- This is the last gear of a floor robot's wheel drive; it also carries the wheel. Datum: the gear case floor's inside, z = 0, gears on the plus side.
- Meshes with a 12-tooth pinion, module 0.6, shift +0.3, centres 18 mm, at z 0.5 to 5.3. The ratio is 4:1.
- Another gear passes over it at z = 5.3. Radial room is 15.5 mm.
- Runs in two ball bearings of 10 mm bore, at z -0.3 to -5.3 and -6.8 to -11.8. They are already in the case, so it enters both from the plus side.
- The wheel has a hexagon socket 8.1 mm across flats and 5.8 mm deep. Its web, with a 2.9 mm hole, lies at z = -17.8. It must come off for service.
- Loads: 0.65 N m at stall, and 21 N at the tyre's middle, z = -12.8.
- 600,000 a year.

One moulding does the work of gear, axle and coupling, so no joint has to pass the torque between them. Stall puts 0.65/0.0144 = 45 N on the teeth, and the hub hangs out to the wheel, so I choose nylon with 30% glass for stiffness.

The gear has 48 teeth with a shift of -0.3 and a 4.5 mm face. Its hub is 9.9 mm across at the gear, with eight small ribs at each bearing that stand to 10.1 mm and crush to fit. This forgives what a moulded diameter scatters. The outer seat's ribs stand to 0.02 mm less, because the first bearing has to pass over them.

An 8 mm hexagon, small enough to pass the bearings, drives the wheel. At stall it sees about 5.3 × 650/8³ = 7 MPa. A 2.05 mm hole in its end takes a 2.6 mm tapping screw that draws the wheel's web onto it. The hub is cored to 5.8 mm and the gear's face sunk, which keeps those sections near 2 mm.

CAD program (FreeCAD, mm):

```python
"""Wheel gear."""

import math
import FreeCAD as App
import Part
from FreeCAD import Vector


def step(length, angle, z):
    return Vector(length * math.cos(math.radians(angle)), length * math.sin(math.radians(angle)), z)


DRAFT = 1
TALL_DRAFT = 0.6
PILOT = 2.05
MODULE, SHIFT, BACKLASH = 0.6, 0.3, 0.12
WHEEL_GEAR_T = 48
OUTPUT_FACE = 4.5
LOW_GEAR_Z = 0.5
HEX_AF = 8
HUB_D = 10
NOSE_L = 11.8
STUB_L = 6


def hexagon(across_flats, z):
    radius = across_flats / 2 / math.cos(math.radians(30))
    return Part.makePolygon([step(radius, 60 * (k % 6), z) for k in range(7)])


def gear(teeth, shift, z):
    """Involute teeth of 20 degrees, the first on +x."""
    pitch, pressure = MODULE * teeth / 2, math.radians(20)
    base, tip, root = pitch * math.cos(pressure), pitch + MODULE * (1 + shift), pitch - MODULE * (1.25 - shift)
    thickness = MODULE * (math.pi / 2 + 2 * shift * math.tan(pressure)) - BACKLASH / 2

    def involute(angle):
        return math.tan(angle) - angle

    def half(r):
        return math.degrees(thickness / 2 / pitch + involute(pressure) - involute(math.acos(min(base / r, 1))))

    def at(r, side, tooth):
        return step(r, 360 * (tooth % teeth) / teeth + side * half(r), z)

    edges = []
    for k in range(teeth):
        edges += [
            Part.Arc(at(root, -1, k), at(pitch, -1, k), at(tip, -1, k)).toShape(),
            Part.LineSegment(at(tip, -1, k), at(tip, 1, k)).toShape(),
            Part.Arc(at(tip, 1, k), at(pitch, 1, k), at(root, 1, k)).toShape(),
            Part.LineSegment(at(root, 1, k), at(root, -1, k + 1)).toShape(),
        ]
    return Part.Face(Part.Wire(edges))


def drafted_disc(d, start, end, taper=DRAFT):
    """A round body drawn down from one height to another, narrowing on its way by the taper."""
    height = start - end
    narrow = d / 2 - height * math.tan(math.radians(taper))
    return Part.makeCone(d / 2, narrow, height, Vector(0, 0, start), Vector(0, 0, -1))


def level_edges(shape, z):
    """The edges that lie wholly at one height."""
    return [e for e in shape.Edges if abs(e.BoundBox.ZMin - z) < 0.001 and abs(e.BoundBox.ZMax - z) < 0.001]


def eased(shape, z, radius):
    """The body with its edges at one height rounded."""
    return shape.makeFillet(radius, level_edges(shape, z))


def rooted(d, end, start, floor, radius):
    """A round wall whose end is sunk in a floor, with a fillet all round where it leaves it."""
    wall = Part.makeCylinder(d / 2, end - start, Vector(0, 0, start))
    flange = Part.makeCylinder(d / 2 + radius + 0.2, end - floor, Vector(0, 0, floor))
    body = wall.fuse(flange).removeSplitter().Solids[0]
    return body.makeFillet(radius, [e for e in level_edges(body, floor) if e.Curve.Radius < d / 2 + 0.001])


def crush_ribs(d, start, end):
    """Ribs that grip a bearing where its seat is 0.1 to 0.4 off its size, and give way by what the moulding scatters."""
    rib = Part.makeCylinder(0.6, start - end, Vector(0.55 - d / 2, 0, end))
    return [rib.rotated(Vector(0, 0, 0), Vector(0, 0, 1), 45 * k) for k in range(8)]


hub_l = NOSE_L
top = LOW_GEAR_Z + OUTPUT_FACE

wheel = gear(WHEEL_GEAR_T, -SHIFT, LOW_GEAR_Z).extrude(Vector(0, 0, OUTPUT_FACE))
wheel = wheel.cut(eased(drafted_disc(MODULE * WHEEL_GEAR_T - 5.5, top, top - 2.3, 3), top - 2.3, 1))
wheel = wheel.fuse(rooted(12.4, LOW_GEAR_Z + 0.2, -0.3, LOW_GEAR_Z, 0.7)).removeSplitter()

# two seats on ribs; the lighter one springs back when the first bearing has passed
hub = drafted_disc(HUB_D - 0.1, -0.3, -hub_l + 0.1, 0.8)
ribs = crush_ribs(HUB_D, -0.3, -5.2) + crush_ribs(HUB_D - 0.02, 5.2 - hub_l, 0.4 - hub_l)
hub = hub.multiFuse(ribs)

stub_start, stub_end = -hub_l + 0.1, -hub_l - STUB_L
stub_end_af = HEX_AF - 2 * (stub_start - stub_end) * math.tan(math.radians(TALL_DRAFT))
stub = Part.makeLoft([hexagon(HEX_AF, stub_start), hexagon(stub_end_af, stub_end)], True, True)

wheel = wheel.multiFuse([hub, stub]).removeSplitter()
wheel = wheel.cut(eased(drafted_disc(5.8, top, -hub_l + 1.5), -hub_l + 1.5, 1))
wheel = wheel.cut(Part.makeCylinder(PILOT / 2, hub_l + STUB_L, Vector(0, 0, -hub_l - STUB_L)))

result = wheel.removeSplitter()
Part.show(result)
```
